A hollow elbow piece links the last two axes of a painting robot's wrist, which cross at 60°. Measure from their crossing. On the rear axis, a bearing ring and a seal sleeve, both of 140 mm bore, sit between 31 and 50 mm, the outer 4 mm of this on a gear ring's own pilot. That ring, with a 126 mm retainer plate 43 to 46 mm out, must be fixed, and brings up to 170 N m. On the front axis, a bearing of 116 mm outside diameter lies from 68 to 76 mm and is held by a ring nut with a 126 × 1 thread, 136 mm outside.

Bevel rings of 105 mm diameter turn inside both mouths, from about 23 mm outward. A hose lining sits on a flat 6 mm up the front axis, with a lug on the outside of the bend only, 30 mm wide and 54.5 mm out from the axis; two M3 screws hold it. The piece carries 15 kg beyond it. Outside, paint mist is wiped off, so it should be smooth; 400 a year.

A bent, hollow, smooth piece is a casting. I use A356 in sand round a bent core, since weight here loads the whole arm behind it, and 400 a year don't justify a die. Each mouth is then turned.

The rear has a 140 mm spigot for bearing and sleeve. Inside it are a 127 mm recess for the retainer and a 106 mm bore for the turning bevel ring. Eight M4 threads pull the gear ring on. At 5 kN a screw, it grips through bearing ring and sleeve with 8 × 5,000 × 0.1 × 0.071 = 284 N m, which carries the 170. Two 6 mm dowels on a 116 mm circle back this up. Alone they would take 170 / 0.116 = 1,470 N each, or 24 MPa on average on the aluminium over 10 mm of depth. But they reach across the retainer, so the force acts about 7 mm outside the hole, and presses up to 1,470 × (4 × 10 + 6 × 7) / (6 × 10²) = 200 MPa at its mouth. Even heat-treated to T6, A356 yields at about 165 MPa, so the dowels can't replace the grip: the screws must be class 12.9, tightened to 3.5 N m.

The front has the 116 mm bearing seat, and a 110 mm bore that runs down to the lining's flat. The 126 mm thread leaves a wall of about 4 mm over the seat. Outside, the body tapers from 164 to 136 mm and meets the nut flush. All screws are inside; only a grease port and two gauge holes for the zero positions show.

The part in CadQuery (millimetres):

```python
"""Second wrist body. z runs forward along the rear axis; the origin lies 100 mm behind the axes' crossing, which is at z = 100."""

import math
import cadquery as cq

WRIST_TILT = 60
WRIST_STEP = 100
J5_NUT_END = 68
BODY2_D = 164
J6_SEAM = 62
J6_NUT_D = 136


def polar(r, angle, about=(0, 0)):
    return about[0] + r * math.cos(math.radians(angle)), about[1] + r * math.sin(math.radians(angle))


def circle_of(d, count, first=0):
    return [polar(d / 2, first + 360 * k / count) for k in range(count)]


def steps(z, *rows):
    """A stepped profile from z through rows (diameter, to z)."""
    out = []
    for d, end in rows:
        out, z = [*out, (d / 2, z), (d / 2, end)], end
    return out


PITCH = {3: 0.5, 4: 0.7}
DRILL_POINT = 140
TAP_RUN = 3
REAM_STOCK = 0.2
LEAD_IN = 0.5
ZERO_PIN = (4, 5)
PIN_GRIP = 0.02
BODY_SLIM = 8
RETAINER = (100, 126, 54, 57)
DRIVEN_RING_HOLES = circle_of(114, 8, 22.5)
BODY_DOWEL = (6, 20, 10)  # diameter, length and depth in the second body; two of them pass the retainer and back up the screws' grip on the driven ring
DRIVEN_RING_PINS = circle_of(116, 2, 45)
GUIDE_LUG_Z = (6, 10)
GUIDE_SCREWS = [polar(50.5, a) for a in (168, 192)]
BODY2_FOOT, BODY2_SPIGOT, BODY2_REAR_BORES = 55, (140, J5_NUT_END + 1), ((RETAINER[1] + 1, RETAINER[3] + 0.5), (106, 80))
BODY2_NECK, BODY2_BORES = ((124, 65), (126, 75.7)), ((116, 68), (110, GUIDE_LUG_Z[0]))
J6_MARK_AT = 120
BODY2_CORE = (100, 33)

TILT_COS, TILT_SIN = polar(1, WRIST_TILT)
front = cq.Plane(origin=(0, 0, WRIST_STEP), xDir=(TILT_COS, 0, -TILT_SIN), normal=(TILT_SIN, 0, TILT_COS))
TO_J6 = front.location


def spin(profile, place=cq.Location()):
    """Revolves corners (r, z) about the z axis of the place."""
    solid = cq.Workplane("XZ").polyline(profile).close().revolve(360, (0, 0, 0), (0, 1, 0))
    return cq.Workplane(obj=solid.val().moved(place))


def stud(z, *rows):
    return [(0, z), *steps(z, *rows), (0, rows[-1][1])]


def seat(z, *rows, way=-1):
    """The profile of a stepped bore from z through rows (diameter, to z), with a lead-in at its mouth."""
    return [(0, z), (rows[0][0] / 2 + LEAD_IN, z), *steps(z + way * LEAD_IN, *rows), (0, rows[-1][1])]


def drill_end(d, depth, point=DRILL_POINT):
    return [(d / 2, -depth), (0, -depth - d / 2 / math.tan(math.radians(point / 2)))]


def tap(size, depth):
    core = round(size - PITCH[size] + 0.01, 1)  # The tap drill.
    return [(0, 0), *steps(0, (size, -depth)), (core / 2, -depth), *drill_end(core, depth + TAP_RUN * PITCH[size])]


def ream(size, depth):
    """The drill goes 1 mm deeper than the reamer."""
    core = size - REAM_STOCK
    return [(0, 0), *steps(0, (size, -depth)), (core / 2, -depth), *drill_end(core, depth + 1)]


def drill(body, profile, places):
    """Cuts like holes in the body; each runs against the z axis of its place."""
    for place in places:
        body = body.cut(spin(profile, place))
    return body


def zero_mark(r, angle, z, frame=cq.Location()):
    """One of a joint's two gauge holes: a forked pin enters both at the joint's zero, where the encoder's count is set."""
    size, depth = ZERO_PIN
    profile = [(0, 0), *steps(0, (size, -depth)), *drill_end(size - REAM_STOCK, depth, 118)]
    outward = cq.Plane(origin=(*polar(r, angle), z), xDir=(0, 0, 1), normal=(*polar(1, angle), 0))
    return spin(profile, frame * outward.location)


def wedge(rear_z, front_z, d, slim=0, count=5):
    """Lofts round sections that fan from the rear plane to the front one about the line in which the two meet; slim flattens the long side."""
    pivot = cq.Vector((front_z + (WRIST_STEP - rear_z) * TILT_COS) / TILT_SIN, 0, rear_z)
    arms = pivot.x, (front.toWorldCoords((0, 0, front_z)) - pivot).Length
    sections = []
    for k in range(count):
        t = k / (count - 1)
        c, s = polar(1, t * WRIST_TILT)
        way = cq.Vector(-c, 0, s)
        less = 4 * slim * t * (1 - t)
        center = pivot + way * (arms[0] * (1 - t) + arms[1] * t - less / 2)
        plane = cq.Plane(origin=center, xDir=way, normal=(s, 0, c))
        sections.append(cq.Workplane(plane).circle((d[0] * (1 - t) + d[1] * t - less) / 2).val())
    return cq.Workplane(obj=cq.Solid.makeLoft(sections))


core_d, core_start = BODY2_CORE
body = (
    wedge(J5_NUT_END + 1, J6_SEAM, (BODY2_D, J6_NUT_D), BODY_SLIM)
    .union(spin(stud(BODY2_FOOT, BODY2_SPIGOT)))
    .union(spin(stud(J6_SEAM, *BODY2_NECK), TO_J6))
    .cut(spin(seat(BODY2_FOOT, *BODY2_REAR_BORES, way=1)))
    .cut(spin(seat(BODY2_NECK[-1][1], *BODY2_BORES), TO_J6))
    .cut(wedge(WRIST_STEP - core_start, core_start, (core_d, core_d)))
)

# screws and dowels of the driven ring, from the rear
rear_seat = BODY2_REAR_BORES[0][1]
body = drill(body, tap(4, 8), [cq.Location((x, y, rear_seat), (1, 0, 0), 180) for x, y in DRIVEN_RING_HOLES])
body = drill(body, ream(BODY_DOWEL[0] - PIN_GRIP, BODY_DOWEL[2]), [cq.Location((x, y, rear_seat), (1, 0, 0), 180) for x, y in DRIVEN_RING_PINS])

# guide screws, from the front
body = drill(body, tap(3, 7), [TO_J6 * cq.Location((x, y, GUIDE_LUG_Z[0])) for x, y in GUIDE_SCREWS])

# grease port and zero marks
body = (
    body.cut(cq.Workplane("XZ", origin=(23, 73.5, 107)).circle(10 / 2).extrude(21))
    .cut(zero_mark(80.5, 90, 76))
    .cut(zero_mark(68.5, J6_MARK_AT, 54, TO_J6))
)

result = body
```
